We need the back shell of a hand-held micropipette, 20,000 a year, ending in a hook over a gloved index finger; it is wiped with 70% ethanol and steamed at 121 °C. From the plunger axis and the handle's foot (z up, y rearward), the handle is egg-shaped, 9.65 mm in radius at front and sides and 18.95 mm deep behind, both growing 0.009 mm per mm up to z = 95, with an opening 5.1 mm long in each side at y = 0, topped at z = 7.45; the cap above has a 10.85 mm radius and reaches 19.7 mm back. The hook must bear 30 N upward anywhere along it, while the shell stays under 27 mm wide, leaves the display in front of y = -8 open, and clears a 14.6 mm wide paddle whose underside comes down to z = 97.9 at y = 20 and rises 6° rearward.

The shell and hook are one injection moulding in glass-filled PP, which stands the steam and ethanol and is springy enough to snap on.

The section is a C. At mid-height its mouth is about 15 mm wide and the handle inside is 20.2 mm, so the sides spring open once and then hold. The inside follows the handle with 0.04 mm of room a side, so the shell doesn't rattle under the hand. At the foot two barbs stand about 0.7 mm into the handle's openings. Their front faces slope for pushing on from behind, and their rear faces are square to resist pulling off.

The back flows into the hook, which leaves about 17 mm for the finger. At its crown the hook is about 17 mm wide and 4.4 mm thick. A 30 N push at the tip, 10 mm further out, gives 300 N·mm on about 35 mm³, or 9 MPa, which is low for this material. The top edge follows the paddle's lowest position and clears it by about 0.3 mm where they come closest, near y = 16. That sets the rim's point at y = 15 to z = 97.1: at 97.4 both would stand at about z = 97.5 there, and the paddle would touch the shell at the end of its stroke. At 24 mm the shell keeps inside the width limit.

The model, in CadQuery:

```python
"""Grip cover."""

import cadquery as cq

DRAFT = 0.009  # slope of long cores, half a degree
PLAY = 0.15  # a side, between mouldings
HANDLE_L = 95
HANDLE_R = 11.1
HANDLE_ROWS = [(0, 10.9, 19.5), (22, HANDLE_R, 20), (46, HANDLE_R + 0.05, 20.3), (70, 11.05, 20.4), (HANDLE_L, 10.85, 20.4)]  # height, radius, back
BORE_R, BORE_BACK, HANDLE_WALL = 8.6, 17.9, 1.05  # at the foot
COVER_ROWS = [  # back (y, z), front (y, z), half width, share of the depth that lies behind the widest line
    ((20.4, 3.5), (-10.9, 3.5), 11.3, 0.64), ((21.1, 18), (-10.9, 18), 11.7, 0.63), ((21.8, 34), (-10.8, 34), 11.9, 0.63),
    ((22, 50), (-10.8, 50), 12, 0.63), ((22.1, 64), (-10.8, 64), 12, 0.63), ((22.1, 75), (-10.8, 76), 12, 0.63),
    ((22.2, 83), (-10.8, 88), 12, 0.63), ((22.9, 88), (-10.6, 101), 11.9, 0.63), ((24.6, 91.3), (-1, 109), 11, 0.55),
    ((27.3, 93.2), (18, 105.5), 9.5, 0.4), ((30.6, 93.7), (30.2, 98.8), 8.6, 0.5), ((34, 92.9), (35.5, 96.8), 7.8, 0.5),
    ((36.8, 91), (39.1, 94.1), 6.9, 0.5), ((38.7, 89), (41.1, 91.3), 5.5, 0.5), ((39.9, 87.8), (41.8, 89.2), 3.6, 0.5), ((40.8, 87.4), (41.5, 87.9), 1.3, 0.5)]
SEAM = [(-4.8, 9), (-6.9, 58), (-5.4, 90.5)]  # the cover's edge along the handle (y, z)
COVER_FOOT = [(25, 6.6), (0, 4.3)]
COVER_RIM = [(-1, 94.9), (6, 96.2), (15, 97.1), (26, 97.9), (50, 98)]  # clears the lowered paddle by 0.3
COVER_REACH = 20  # half width of the side outline's run
LATCH_TOP_Z, LATCH_Y, LATCH_X = 7.3, 2.4, 9  # barbs at the cover's foot: top, half length and tip
CAP_BACK = 19.7


def egg(half_width, back, front=None):
    """The handle's cross-section: round in front, drawn out toward the back."""
    front = front or half_width
    quarters = []
    for start, depth in [(-90, front), (0, back), (90, back), (180, front)]:
        quarter = cq.Edge.makeCircle(1, angle1=start, angle2=start + 90)
        stretch = cq.Matrix([[half_width, 0, 0, 0], [0, depth, 0, 0], [0, 0, 1, 0]])
        quarters.append(quarter.transformGeometry(stretch))
    return cq.Wire.assembleEdges(quarters)


def bore_r(z):
    return BORE_R + DRAFT * z


def handle_core(out, z0, z1):
    """The handle's drafted bore between two heights, grown by out."""
    sections = [egg(bore_r(z) + out, BORE_BACK + DRAFT * z + out).moved(cq.Location((0, 0, z))) for z in (z0, z1)]
    return cq.Solid.makeLoft(sections, True)


def cover_outline():
    """The grip cover as seen from the side, run through the whole width."""
    seam_points, rim_points, foot_points = [
        [cq.Vector(-COVER_REACH, y, z) for y, z in points] for points in (SEAM, COVER_RIM, COVER_FOOT)
    ]
    seam = cq.Edge.makeThreePointArc(*seam_points)
    rim = cq.Edge.makeSpline(rim_points)
    top = cq.Edge.makeSpline([seam_points[-1], rim_points[0]], tangents=[seam.tangentAt(1), rim.tangentAt(0)])
    back = cq.Edge.makeLine(rim_points[-1], foot_points[0])
    foot = cq.Edge.makeLine(*foot_points)
    heel = cq.Edge.makeSpline([foot_points[-1], seam_points[0]], tangents=[foot.tangentAt(1), seam.tangentAt(0)])
    outline = cq.Wire.assembleEdges([seam, top, rim, back, foot, heel])
    return cq.Workplane(obj=cq.Solid.extrudeLinear(outline, [], cq.Vector(2 * COVER_REACH, 0, 0)))


def cover_core():
    """The room in the grip cover for the handle and its cap."""
    cap = egg(HANDLE_ROWS[-1][1] + PLAY, CAP_BACK + 2 * PLAY).moved(cq.Location((0, 0, HANDLE_L - PLAY)))
    barbs = (
        cq.Workplane("XY", origin=(0, 0, LATCH_TOP_Z))
        .polyline([(LATCH_X, 0), (LATCH_X + 0.6, -LATCH_Y), (LATCH_X + 2, -LATCH_Y), (LATCH_X + 2, LATCH_Y), (LATCH_X, LATCH_Y)])
        .close()
        .extrude(-30)
        .mirror("YZ", union=True)
    )
    return (
        cq.Workplane(obj=handle_core(HANDLE_WALL + 0.04, -20, HANDLE_L))
        .union(cq.Workplane(obj=cq.Solid.extrudeLinear(cap, [], cq.Vector(0, 0, 25))))
        .cut(barbs)
    )


def make_grip_cover():
    """A C-shaped shell whose back bends over into the finger hook."""
    sections = []
    for back, front, half_width, share in COVER_ROWS:
        back, front = cq.Vector(0, *back), cq.Vector(0, *front)
        depth = back - front
        plane = cq.Plane(back - depth * share, xDir=(1, 0, 0), normal=cq.Vector(1, 0, 0).cross(depth))
        sections.append(egg(half_width, depth.Length * share, depth.Length * (1 - share)).moved(plane.location))
    return cq.Workplane(obj=cq.Solid.makeLoft(sections)).intersect(cover_outline()).cut(cover_core())


result = make_grip_cover()
```
